The drive head of a bench rotary evaporator tilts through 60° on its column. This part carries the head's journal. Depths are from the front face of the column's cover, on the tilt axis.

- Journal: bare aluminium, 43.84 mm across.
- Openings: 51 mm in the 2.5 mm cover, then 50.2 mm in a 6 mm plate directly behind it.
- In front, a 126 mm plate turns with the head. Its back face is 3 mm ahead of the cover.
- Behind, a sector turns with the journal, starting at 9.5 mm. A 0.5 mm thrust washer, 50 mm bore and 62 mm outside, lies before it and must not slip off centre.
- Four screw heads stand on the cover at ±35 mm both ways, 7.6 mm across and 2.2 mm high.
- Load: at most 87 N, hanging 87 mm in front of the cover.
- It runs dry and is wiped with ethanol. 3,000 a year.

The head turns slowly and without grease, so I mould the bush in acetal, which slides dry on aluminium.

The overhung load matters more than the weight on the bore. About the middle of the sleeve it makes 87 x 90 = 7.8 N·m. A 122 mm flange takes the push low down, and the sector pulls on the washer above. They are up to 92 mm apart, so each sees about 85 N. The flange is 3 mm thick and fills the gap to the turning plate.

Four 8 mm holes in it clear the screw heads, which also keep the bush from turning.

The sleeve reaches 9.2 mm back, 0.7 mm past the plate, and centres the washer. Only 0.3 mm is left to the sector, less than the washer's thickness, so the washer can't slip off.

The bore has 0.5° of draft, from 44.2 mm at the back to 44.0 mm in front. The sleeve's wall is nearly 3 mm, like the flange, so both cool evenly. A 2.5 mm apron hangs below.

The part in build123d (millimetres):

```python
"""Pivot bush."""

from math import radians, tan
from build123d import *

CUT, CENTRE = Mode.SUBTRACT, [(0, 0)]


def slope(length, angle):
    return length * tan(radians(angle))


def grid(xs, ys):
    return [(x, y) for x in xs for y in ys]


def facing(point, way):
    return Plane(origin=point, z_dir=way).location


WALL = 3
COLUMN_FRONT = 87
SKIN = 2.5
PLATE_Y, PLATE_T = COLUMN_FRONT + SKIN, 6  # carriage plate
PLATE_BACK = PLATE_Y + PLATE_T
JOURNAL_D = 44
BUSH_D = 50
THRUST_T, END_FLOAT = 0.5, 0.5  # the journal's float leaves room for thick plate and for paint
SECTOR_Y = PLATE_BACK + THRUST_T + END_FLOAT
COVER_SCREWS = grid((-35, 35), (-35, 35))
HEAD_R = 63


def outline(points):
    """A face through points: (x, y, R) rounds that corner, (x, y, xm, ym) arrives by an arc through (xm, ym)."""
    with BuildSketch(mode=Mode.PRIVATE) as sketch:
        with BuildLine():
            for a, b in zip(points, points[1:] + points[:1]):
                ThreePointArc(a[:2], b[2:], b[:2]) if len(b) == 4 else Line(a[:2], b[:2])
        make_face()
        for x, y, radius in (p for p in points if len(p) == 3):
            fillet(sketch.vertices().sort_by_distance((x, y, 0))[0], radius)
    face = sketch.sketch.face()
    return face if face.normal_at().Z > 0 else -face


def prism(shape, z0, z1, taper=0, plane=Plane.XY, mode=Mode.ADD):
    face = plane.offset(z0) * (outline(shape) if isinstance(shape, list) else shape)
    extrude(face if z1 > z0 else -face, abs(z1 - z0), taper=taper, mode=mode)


def posts(points, d, z0, z1, taper=0, plane=Plane.XY, mode=Mode.ADD):
    """Round bosses of diameter d at z0, narrowing by their draft toward z1."""
    h = abs(z1 - z0)
    post = Solid.make_cone(d / 2, d / 2 - slope(h, taper), h) if taper else Solid.make_cylinder(d / 2, h)
    add([facing(plane.from_local_coords((x, y, z0)), plane.z_dir * (z1 - z0)) * post for x, y in points], mode=mode)


def bores(points, d, z0, z1, taper=0, plane=Plane.XY):
    posts(points, d, z0, z1, taper, plane, CUT)


end = COLUMN_FRONT - SECTOR_Y + 0.3  # the thrust washer can't slip off this end
with BuildPart() as bush:
    posts(CENTRE, 2 * HEAD_R - 4, 0, WALL, 2)
    prism([(-30, 0), (-30, -76), (30, -76, 0, -82), (30, 0)], 0, WALL - 0.5, 2)  # apron under the head
    posts(CENTRE, BUSH_D, 0, end, 0.5)
    bores(CENTRE, JOURNAL_D + 0.2, end, WALL, 0.5)
    bores(COVER_SCREWS, 8, 0, WALL)

result = bush.part
```
